We need 20,000 plates a year that carry a toy robot's head and turn it 30° each way round a fixed spigot; heights are from the spigot's seat, x and y from its axis, +y at the back. The plate rides on a 42 mm thrust ring, 1.2 mm thick, round a 28 mm journal and under a 32 mm flange at heights 5.4 to 7, whose 5.5 mm wide lug points back to radius 19.4; it carries a servo bracket on 2.2 mm screws at x ±19.2, y 0, height 15.5, and the head's frame at x ±13, y -14, height 9. The head's shells leave an opening of 21.9 mm radius and hook over a rim within radius 24.6, heights 5.6 to 7.4, and a child's hand brings 3.3 N m of tilt and, at the ends of travel, 1.3 N m of turn.

Tilt must go from the plate into ring and flange, never into the servo. The bore is 28.3 mm, 0.15 mm a side for a greased bearing, and a collar round it ends at height 5.1, 0.3 mm below the flange that holds the head down.

Two blocks beside the lug form the stops. It meets them at 32°, just beyond the range. At a contact radius of about 18 mm, 1.3 N m is 72 N, so the blocks stand on the 2 mm floor and join the outer wall.

That wall, 21.7 mm in radius, fills the shells' opening with 0.2 mm to spare. At its top a 1.6 mm flange runs out to 24.5 mm for the hooks. Four cored posts take bracket and frame. Everything draws along the axis, so PC-ABS can be injection moulded in a plain two-part mould; it is tougher than ABS under a child's pull.

The part in FreeCAD (millimetres):

```python
"""Neck plate."""

import math
import FreeCAD as App
import Part
from FreeCAD import Vector

WALL = 2
THIN = 1.6
RIB_DRAFT = 0.6
LEAD_IN = 0.3
RUN = 0.15  # a side, in the greased plain bearings
PILOT = 1.8
BOSS = 4.4
NECK_RANGE = 30
OVERRUN = 2
RING_T = 1.2
JOURNAL_D = 28
JOURNAL_H = 5.4
SPIGOT_D = 32
SPIGOT_H = 7
LUG_W, LUG_R, STOP_W = 5.5, 19.4, 4  # stop lug, toward the back, and the blocks that it meets
NECK_PLATE_R = 21.7
NECK_FLANGE_R, NECK_FLANGE_Z, PLATE_BOSS_Z = 24.5, 5.7, 9
YAW_COLLAR_Z = 8.4
POST_SINK = 0.6
SERVO_TIP = 14
SERVO_EAR_T = 2.5
SERVO_HOLES = (-19.2, 8.6)
SPLINE_H = 3
SERVO_TOP = SERVO_TIP - SPLINE_H
YAW_DECK_Z = YAW_COLLAR_Z + SERVO_TOP - SERVO_EAR_T
HEAD_FOOT = (13, -14)
Z = Vector(0, 0, 1)


def tan(degrees):
    return math.tan(math.radians(degrees))


def rod(at, d, length, draft):
    """A boss, d across at `at`, that widens downward by the draft."""
    return Part.makeCone(d / 2, d / 2 + length * tan(draft), length, at, -Z)


def pilot(at, depth, d=PILOT, draft=RIB_DRAFT):
    """A cored hole, downward from `at`, with a lead-in."""
    profile = section([(0, 0), (d / 2 + LEAD_IN, 0), (d / 2, -LEAD_IN), (d / 2 - depth * tan(draft), -depth), (0, -depth)])
    return profile.translated(at).revolve(at, Z, 360)


def section(points):
    """A face in the XZ plane through points (radius, height)."""
    corners = [Vector(r, 0, z) for r, z in points]
    return Part.Face(Part.makePolygon(corners + corners[:1]))


def block(x, y, z):
    """A block between pairs of coordinates that narrows upward by the draft."""
    (x0, x1), (y0, y1), (z0, z1) = sorted(x), sorted(y), sorted(z)
    wires = []
    for height, inset in ((z0, 0), (z1, (z1 - z0) * tan(RIB_DRAFT))):
        a, b, c, d = x0 + inset, x1 - inset, y0 + inset, y1 - inset
        wires.append(Part.makePolygon([Vector(px, py, height) for px, py in ((a, c), (b, c), (b, d), (a, d), (a, c))]))
    return Part.makeLoft(wires, True, True)


def yaw_posts():
    return [Vector(side * SERVO_HOLES[0], 0, YAW_DECK_Z - WALL + POST_SINK) for side in (1, -1)]


def yaw_plate(rim, turn, bosses):
    """Turns round the spigot on the thrust ring: its rim, its range each way, and the bosses for the frame that it carries."""
    bore, floor, collar = JOURNAL_D / 2 + RUN, RING_T + WALL, JOURNAL_H - 2 * RUN
    profile = section([(bore, RING_T), *rim, (bore + 1.9, rim[-1][1]), (bore + 1.8, collar), (bore + 0.05 + LEAD_IN, collar), (bore + 0.05, collar - LEAD_IN)])
    plate = profile.revolve(Vector(0, 0, 0), Z, 360)
    rods = [rod(p, BOSS, p.z - floor + 0.5, RIB_DRAFT) for p in yaw_posts() + bosses]
    stops = [
        block((side * LUG_W / 2, side * (LUG_W / 2 + STOP_W)), (SPIGOT_D / 2 + 0.4, LUG_R + 0.8), (floor - 0.5, SPIGOT_H)).rotated(Vector(0, 0, 0), Z, -side * (turn + OVERRUN))
        for side in (-1, 1)
    ]
    plate = plate.multiFuse(rods + stops).removeSplitter()
    return plate.cut([pilot(p, p.z - floor) for p in yaw_posts() + bosses])


def head_feet():
    return [Vector(side * HEAD_FOOT[0], HEAD_FOOT[1], PLATE_BOSS_Z) for side in (-1, 1)]


r, z = NECK_PLATE_R, NECK_FLANGE_Z
rim = [(r - 0.4, RING_T), (r - 0.1, RING_T + 0.3), (r, z), (NECK_FLANGE_R, z), (NECK_FLANGE_R - 0.05, z + THIN), (r - THIN, z + THIN), (r - THIN - 0.1, RING_T + WALL)]

result = yaw_plate(rim, NECK_RANGE, head_feet())
Part.show(result)
```
